A guitarist presses this arm to lower the pitch. Datum: the bottom of the socket that holds it, z along the swivel axis, away from the guitar's top.

- Socket: 5.1 mm bore, 15 mm deep, with a 2 mm spring pin across it at z = 3.
- A resin grip with a 5.1 mm bore is glued over the last 15 mm; it is up to 11.3 mm across.
- The grip should lie 110 to 145 mm from the swivel axis, parallel to the guitar's top.
- At full stroke the grip sinks 20 mm. Fittings below it stand up to z = -9, and the strings, which it can swing over, up to about z = -3. Neither may be hit.
- Worst load: 50 N down at the end of the arm, without a lasting bend.
- Bare metal against skin and sweat.
- 400 a year.

Strength at the socket's mouth decides the material. The arm's end is 129 mm from the axis, so 50 N gives 6,470 N mm / 12.3 mm³ = 525 MPa in a 5 mm rod. Annealed stainless would stay bent. I use stainless 420, bent soft, then hardened and polished.

The upright leg is 16 mm, so the bend starts 1 mm clear of the socket. An 8 mm radius, 1.6 times the rod's diameter, turns it level at z = 24. The grip's underside is then near z = 18; after sinking 20 mm it still clears the fittings by about 7 mm. Swung over the strings, it has little more than 1 mm left, and the rod's own bending uses that up: 50 N × (129 mm)³ / (3 × 200,000 MPa × 30.7 mm⁴) = 5.8 mm at its end, before the knee adds its share. So as drawn the grip hits the strings there; at full stroke some 10 N is enough. The upright leg must grow by 10 mm, to 26 mm, which brings the arm level at z = 34. The rod then gives about 8 mm under 50 N, and the grip keeps about 3 mm above the strings. The moment at the socket's mouth stays the same. The grip must not become thicker.

From there the arm runs 22 mm straight, sweeps through 17° on a 200 mm radius and ends in 41 mm of straight rod, enough for the grip. The 2 mm cross hole sits deep in the socket, away from the highest bending.

CAD program (FreeCAD, mm):

```python
"""Arm."""

from math import cos, radians, sin

import FreeCAD as App
import Part
from FreeCAD import Vector

ARM_SOCKET, ARM_PIN, ARM_PIN_AT = 15, (2, 8), 3
ARM_D = 5
ARM_LEG = ARM_SOCKET + 1
ARM_KNEE = 8
ARM_REACH = 22
ARM_SWEEP = 200
ARM_TURN = 17
ARM_END = 41


def arm_path():
    turn = radians(ARM_TURN)
    half = radians(45)
    foot = Vector(0, 0, 0)
    leg = Vector(0, 0, ARM_LEG)
    knee_mid = leg + Vector(0, 1 - cos(half), sin(half)) * ARM_KNEE
    knee = Vector(0, ARM_KNEE, ARM_LEG + ARM_KNEE)
    reach = knee + Vector(0, ARM_REACH, 0)
    bow_mid = reach + Vector(cos(turn / 2) - 1, sin(turn / 2), 0) * ARM_SWEEP
    bow = reach + Vector(cos(turn) - 1, sin(turn), 0) * ARM_SWEEP
    end = bow + Vector(-sin(turn), cos(turn), 0) * ARM_END
    return Part.Wire(
        [
            Part.LineSegment(foot, leg).toShape(),
            Part.Arc(leg, knee_mid, knee).toShape(),
            Part.LineSegment(knee, reach).toShape(),
            Part.Arc(reach, bow_mid, bow).toShape(),
            Part.LineSegment(bow, end).toShape(),
        ]
    )


pin_hole = Part.makeCylinder(
    ARM_PIN[0] / 2, 2 * ARM_D, Vector(0, -ARM_D, ARM_PIN_AT), Vector(0, 1, 0)
)

profile = Part.Wire([Part.makeCircle(ARM_D / 2)])
result = arm_path().makePipeShell([profile], True, False).cut(pin_hole)
Part.show(result)
```
